Helicopter rotor blade, inner filling. A steel spar forms the blade's root and nose, and two 0.3 mm carbon skins close the profile. Your piece fills the space behind the spar and carries the skins. Everything is bonded.

Axes: x outward from the rotor's axis, y toward the leading edge from the blade bolt, z up. The tip is at x 1145.

- Spar, 5 mm thick at its rear edge: that edge steps forward at x 124, from y -16.4 to -10.1, runs to (220,13), then straight to the tip at y 13.
- Skins, x 220 to 1145: symmetrical NACA four-digit section inside, chord 54.8, nose at y 18.5, 6.5 mm thick, trailing edge 0.8.
- The grip's fork ends at x 111.

The rotor turns at 1,050 rpm. The finished blade should balance about a quarter of its chord behind the nose, so weight behind the spar is harmful. 300 a year, outdoors, painted.

Weight behind the spar pulls the balance aft, so I want the lightest solid that still holds its shape under the skins: balsa of about 0.15 g/cm³, its grain along the blade. With spar, skins and glue the blade then balances at a quarter of its chord. Spruce holds the shape too, but at about 0.45 g/cm³ it is too heavy: the blade would balance at 28 to 29% of its chord, some 2 mm too far aft, which invites flutter. Balsa varies, so it is picked by weight: a finished core comes to about 33 g. At 1,050 rpm it pulls with some 0.26 kN. Over its 226 mm² section that is under 1.2 MPa along the grain, even before the glue to spar and skins helps.

It is routed from both sides. From x 220 to the tip the section is constant: 49 mm wide, 5 mm thick at the spar, 6.4 at most and 0.7 at the trailing edge. That leaves a thin glue line under the skins.

Toward the root the front edge follows the spar's slanting back. This long scarf lets the load pass gradually into the steel. The core starts at x 124, where it is 6 mm wide, and its trailing edge sweeps out to full chord by x 160. Up to x 220 no skins cover it, and bare balsa dents easily and soaks up water. That stretch and the end grain at the tip are therefore sealed with thin epoxy before painting.

The part in build123d (millimetres):

```python
"""Main blade."""

import functools
from build123d import *

SIDES = (1, -1)  # upper, lower
ROTOR_R = 1145
CHORD = 54
CHORD_AHEAD = 18
ROOT_W = 24
ROOT_ENDS = (116, 160)
SPAR_W = 5
SCARF_END = 220
BLADE_SHARES, BLADE_SECTION = (0, 0.1, 0.25, 0.5, 0.75, 1), (2.5, 3, 3.2, 2.7, 1.7, 0.35)  # from the spar aft: shares of the core's width, half thicknesses
BLADE_ROWS = [(124, (2.5, 2.5, 2.5, 2.4, 2.2, 2)), (ROOT_ENDS[1], (2.5, 2.5, 2.4, 2, 1.3, 0.4)), (SCARF_END, BLADE_SECTION), (ROTOR_R, BLADE_SECTION)]
SPAR_BACK, TRAILING_EDGE = CHORD_AHEAD - SPAR_W, CHORD_AHEAD - CHORD


def blade_edges(x):
    """Where the core meets the spar, and its trailing edge; both spring from the root's rear corner."""
    return [-ROOT_W / 2 + (y + ROOT_W / 2) * min((x - ROOT_ENDS[0]) / (end - ROOT_ENDS[0]), 1) for y, end in ((SPAR_BACK, SCARF_END), (TRAILING_EDGE, ROOT_ENDS[1]))]


@functools.cache
def make_main_blade():
    """The core, of balsa of about 0.15 g/cm3, its grain along x."""
    sections = []
    for x, halves in BLADE_ROWS:
        front, rear = blade_edges(x)
        upper, lower = [[Vector(x, front + (rear - front) * t, s * h) for t, h in zip(BLADE_SHARES, halves)] for s in SIDES]
        skins = [Edge.make_spline(points, parameters=list(BLADE_SHARES)) for points in (upper, lower)]
        sections.append(Wire([skins[0], Edge.make_line(upper[-1], lower[-1]), skins[1], Edge.make_line(lower[0], upper[0])]))
    with BuildPart() as blade:
        add(Solid.make_loft(sections, ruled=True))
    return blade.part


result = make_main_blade()
```
